- Carries the motor's rotor under a turntable, leads a removable chuck on above it, and passes vacuum between them.
- Datum: the underside of the turntable's floor. The floor is 7 mm thick with a 20 mm H7 bore; four M3 screws come down through it on a 36 mm circle.
- Below: a rotor, bore 25 mm, outside 46 mm, 10 mm high, with its upper face at 14.5 mm. A fixed boss starts at 29.5 mm.
- Above: the chuck's 20 mm bore runs from 10 to 22 mm. Other seats locate the chuck, so the shaft must not. An O-ring 17.5 x 1.5 mm seals this bore.
- On the axis stands a fixed 8 mm tube that ends 20 mm above the datum. A lip seal 8 x 14 x 4 mm must turn on it there, in reach from above.
- 0.8 N·m rated and 2.4 N·m at most, 60 rpm, vacuum to -75 kPa, clean room.
- 60 a year.

Rotor, turntable and lip seal must all run on one axis, so this is one turned piece with its fits ground in one set-up. I use 304 stainless, passivated, because the nose is bare and handled at each chuck change.

- A 44 mm flange, 6 mm thick, sits under the floor and is tapped for the M3 screws. A 19.97 mm pilot centres it.
- The 28 mm neck gives the rotor a 1.5 mm shoulder at 14.5 mm. The rotor is bonded on a 24.97 mm seat. The shaft ends at 28.5 mm, 1 mm short of the boss.
- The nose is 19.7 mm in diameter. Its 0.3 mm of play leaves the chuck to its own seats.
- The O-ring groove leaves 1.15 mm for a 1.5 mm cord, a squeeze of 23%.
- The lip seal presses into a 14 mm seat in the nose's end. Behind it a 9 mm bore clears the tube by 0.5 mm all round.

CAD program (build123d, mm):

```python
"""Shaft. z starts at the underside of the turntable's floor and grows downward, so the nose lies at negative z."""

from build123d import *

FIT = 0.03
LEAD_IN = 0.5
PILOT_D = 20
PILOT_PLAY = 0.3
TABLE_FLOOR = 7
ROTOR_BORE = 25
SHAFT_NOSE = -20
SHAFT_FLANGE_D = 44
SHAFT_FLANGE_T = 6
SHAFT_SCREWS = 18
SHAFT_NECK_D = 28
ROTOR_SEAT, SHAFT_TIP, SHAFT_BORE = 14.5, 28.5, 9
GLAND_W = 2
GLAND_DEEP = 1.15
NOSE_SEAL = -15.5
LIP_SEAL_D = 14
LIP_SEAL_H = 4


def polar(radius, angles):
    return [tuple(Vector(radius, 0).rotate(Axis.Z, a))[:2] for a in angles]


def circle_of(radius, count, start=0):
    return polar(radius, [start + 360 * k / count for k in range(count)])


SHAFT_HOLES = circle_of(SHAFT_SCREWS, 4)


def stepped(z, *steps, lead=LEAD_IN, bore=False):
    """Radius and height along turned steps (diameter, top) that rise from z, outer corners chamfered."""
    side = -1 if bore else 1
    points = []
    for k, (d, top) in enumerate(steps):
        r, edge = d / 2, d / 2 - side * lead
        free_under = k == 0 or side * (d - steps[k - 1][0]) > 2 * lead
        free_over = k == len(steps) - 1 or side * (d - steps[k + 1][0]) > 2 * lead
        points += [(edge, z), (r, z + lead)] if free_under else [(r, z)]
        points += [(r, top - lead), (edge, top)] if free_over else [(r, top)]
        z = top
    return points


SHAFT_STEPS = ((PILOT_D - PILOT_PLAY, -TABLE_FLOOR), (PILOT_D - FIT, 0), (SHAFT_FLANGE_D, SHAFT_FLANGE_T),
               (SHAFT_NECK_D, ROTOR_SEAT), (ROTOR_BORE - FIT, SHAFT_TIP))
SHAFT_INSIDE = [*stepped(SHAFT_NOSE, (LIP_SEAL_D, SHAFT_NOSE + LIP_SEAL_H), (SHAFT_BORE, 0), bore=True)[:-2], (SHAFT_BORE / 2, SHAFT_TIP)]


def section(outside, bore):
    with BuildSketch(Plane.XZ) as half:
        Polygon(*outside, *bore[::-1], align=None)
    return half.sketch


with BuildPart() as shaft:
    revolve(section(stepped(SHAFT_NOSE, *SHAFT_STEPS), SHAFT_INSIDE), Axis.Z)
    with BuildSketch(Plane.XZ):
        with Locations((PILOT_D / 2, NOSE_SEAL)):
            Rectangle(2 * GLAND_DEEP, GLAND_W)
    revolve(axis=Axis.Z, mode=Mode.SUBTRACT)
    with Locations(*SHAFT_HOLES):
        Hole(3 / 2)

result = shaft.part
```
